- Covers the front edge of a benchtop centrifuge's steel base tray, below the front cover.
- Datum: outer face of the tray's front rim; x from the machine's middle, heights from the bench.
- Tray: front rim from height 15 to 43, x ±354, bent up with an outside radius of 6 mm, so its face is flat from height 21 up. Its side rims, outer faces x ±360, begin 6 mm behind the datum, so each corner is open. The housing's side sheets, outer faces x ±356.6, stand inside these rims and begin 3.5 mm behind the datum, from height 21.5 up.
- Screws: two M5 from behind, at x ±260, height 29, reaching 6.5 mm past the rim.
- Front cover above: x ±356, lower edge at height 43.5 at the rear and 44.05 at the front, front face 28.5 mm ahead of the datum, upright corners R28. The two fronts should line up.
- It carries no load beyond knocks from things on the bench, and is wiped with 70% ethanol.
- 3,000 a year.

This is a trim piece that has to hide a steel rim and its open corners. A shell open at the back does that in one moulding of ABS V0, with even 2.5 mm walls and 0.5° of draft.

It is 28 mm high, like the rim, which leaves a 0.5 mm gap under the front cover at the rear. The draft of both parts opens it to 1.35 mm at the front. Its front stands 28.5 mm ahead of the tray and its corners have the same 28 mm radius, so both fronts line up. At each end it is 4 mm wider than the front cover, flush with the tray's side rims.

The top of the rear edge and the two bosses rest against the rim. The bottom edge stands 1 to 6 mm clear of the rim's bend, which shows only from below. At each end a short tail runs 5.5 mm further back into the tray's open corner and stops 0.5 mm before the side rim. The steps to these tails lean 5°, so that the mould halves close without rubbing. Their rear ends stand 0.4 mm outside the inner faces of the tray's side rims. In line with those faces, the tails' upper edges would pass the housing's side sheets with only 0.2 mm, while shrinkage can shift each end of so long a moulding by about 0.4 mm. The 0.4 mm makes the gap 0.6 mm.

Two bosses take heat-set M5 inserts, so no screw shows from the front. The bosses' walls are 3 mm thick where they join the 2.5 mm front, against the usual limit of 60% or 1.5 mm, which by itself would leave sink marks on the visible side. So their cores run on to 2.5 mm from the front face, and a groove 1 mm deep and 2 mm wide runs round each boss's foot. The largest ball that fits into the plastic there is 3.3 mm across; with cores 1 mm shorter and no groove it would be 3.9 mm. That is still more than the front's 2.5 mm, so a slight sink is to be expected, and the front face has a spark-eroded texture to hide it.

CAD program (build123d, mm):

```python
"""Plinth. Its front faces -y; the brief's datum is at y = -271.5, and z is the height from the bench."""

from math import radians, tan
from build123d import *

WIDTH = 720
FRONT = -300  # this face has a spark-eroded texture
FOOT_H, RIM_Z, DECK_Z = 15, 43, 300
TRAY_T = 3
WALL_T = 2.5
SIDE = WIDTH / 2 - TRAY_T
STEP_OUT = 0.4  # keeps the tails clear of the housing's side sheets when shrinkage shifts them
WALL_Y = -266  # rear end of the tails
SEAM_Y = WALL_Y - WALL_T
DRAFT = 1
CORNER_R = 28
BOSS_D, INSERT_D, INSERT_L = 11, 6, 8
PLINTH_BOSSES = [(x, (FOOT_H + RIM_Z) / 2, 26) for x in (-260, 260)]  # x, z, depth of the core, which ends level with the front wall's inner face
X = Vector(1, 0, 0)
Y = Vector(0, 1, 0)
CUT, KEEP = Mode.SUBTRACT, Mode.INTERSECT


def facing(at, way):
    """A place whose z axis points along way."""
    return Plane(at, x_dir=Y if way.X else X, z_dir=way).location


def outline(*corners):
    """A face through corners (u, v) or (u, v, radius)."""
    with BuildSketch() as sketch:
        with BuildLine():
            Polyline([c[:2] for c in corners], close=True)
        make_face()
        for u, v, radius in (c for c in corners if len(c) == 3):
            fillet(sketch.vertices().sort_by_distance((u, v))[0], radius)
    return sketch.sketch


def turned(*corners):
    """A solid of revolution about z through corners (r, z) or (r, z, radius)."""
    with BuildPart() as solid:
        with BuildSketch(Plane.XZ):
            add(outline(*corners))
        revolve()
    return solid.part


def boss(depth):
    """A drafted boss from z = 0 up, cored for a heat-set insert."""
    r = INSERT_D / 2
    return turned((r, 0), (BOSS_D / 2, 0), (BOSS_D / 2 + 0.6, 60), (0, 60), (0, depth), (r - 0.01 * depth, depth), (r, INSERT_L))


def groove(depth):
    """Room for a groove round a boss's foot, 1 mm deep and 2 mm wide, against sink marks; the boss is cut out of it."""
    r = BOSS_D / 2
    return turned((0, depth - 1), (r + 2.4, depth - 1), (r + 2.2, depth + 1), (0, depth + 1))


def nose(half, z0, z1, inset, back=SEAM_Y, draft=DRAFT):
    """The upright front with its round corners, drafted toward the front."""
    slope, y = tan(radians(draft)), FRONT + inset
    lean, end = (back - y) * slope, back + inset
    with BuildPart() as body:
        with BuildSketch(Plane.YZ):
            add(outline((end, z0 + inset), (end, z1 - inset), (y, z1 - inset - lean), (y, z0 + inset + lean)))
        extrude(amount=WIDTH, both=True)
        with BuildSketch():
            w, r = half - inset, CORNER_R - inset
            add(outline((w, end), (-w, end), (lean - w, y, r), (w - lean, y, r)))
        extrude(amount=DECK_Z, mode=KEEP)
        if inset:  # inside corners of half the wall
            fillet([e for k in (0, -1) for e in body.faces().sort_by(Axis.Z)[k].edges() if e.center().Y < end - 1], inset / 2)
    return body.part


def plinth_body(inset):
    return nose(WIDTH / 2, FOOT_H, RIM_Z, inset, WALL_Y, 0.5)


def rim_relief():
    """Plan of the plinth's rear edge, which steps forward round the tray's rim; the steps lean 5 degrees for the mould."""
    y = SEAM_Y - TRAY_T
    rear = SIDE + STEP_OUT
    x = rear - (WALL_Y - y) * tan(radians(5))
    return outline((rear, WALL_Y), (-rear, WALL_Y), (-x, y), (x, y))


with BuildPart() as room:
    add(plinth_body(2.5))
    for x, z, depth in PLINTH_BOSSES:
        place = facing((x, SEAM_Y - TRAY_T, z), -Y)
        add(place * groove(depth))
        add(place * boss(depth), mode=CUT)
with BuildPart() as plinth:
    add(plinth_body(0))
    add(room.part, mode=CUT)
    with BuildSketch():
        add(rim_relief())
    extrude(amount=RIM_Z, mode=CUT)

result = plinth.part
```
